In a lathe spindle's front housing, a roller bearing stands ahead of a pair of angular contact ball bearings. Their inner rings are held 4 mm apart on the shaft; the outer rings need the same distance in the housing.

- Housing bore: 150 JS5.
- Roller bearing's outer ring: flat face from 135 to 147 mm diameter.
- Ball bearing's outer ring: its thin side faces the gap, flat from 138.6 to 147 mm.
- The spacer stands still, while a 116 mm ring turns inside it at up to 4,500 rpm.
- When the cut pulls the spindle toward the nose, 3.5 kN of thrust passes from the ball bearings through this part to the housing's cap.
- The bearings are greased for life, for 20,000 h.
- The fitter slides the housing over it. 400 are needed a year.

Thrust toward the nose goes through this ring, so it has to carry 3.5 kN squarely into two thin bearing rings. It is a plain ring, 4 wide, turned from 100Cr6 tube, hardened to 60 HRC and ground.

The bore is 138, just inside the ball bearing's face at 138.6, so that ring is backed over nearly its full height. Less the 0.4 chamfers, the common face runs from 138.8 to 147, or 1,840 mm². That gives 1.9 MPa, so hardness serves the flatness of the faces and not their strength.

What counts is that the faces are parallel: a wedge-shaped spacer would tilt the ball bearing's outer ring and load its balls unevenly. It is ground together with the spacer between the inner rings, so both have one width and the outer rings stay level with the inner ones.

The outside is 149.96 h7, which slides into the 150 bore without jamming on so short a length.

The part in CadQuery (millimetres):

```python
"""Outer spacer."""

import cadquery as cq

SLIP = 0.04  # play of caps, spacers and sliding fits, on the diameter
RING_EDGE = 0.4
THRUST = (100, 150, 24)
SPACER_L = 4
OUTER_LAND_D = 140

bore = OUTER_LAND_D - 2
outside = THRUST[1] - SLIP
length = SPACER_L

ring = (
    cq.Workplane("XY")
    .circle(outside / 2)
    .circle(bore / 2)
    .extrude(length)
    .edges("%CIRCLE")
    .chamfer(RING_EDGE)
)

result = ring
```
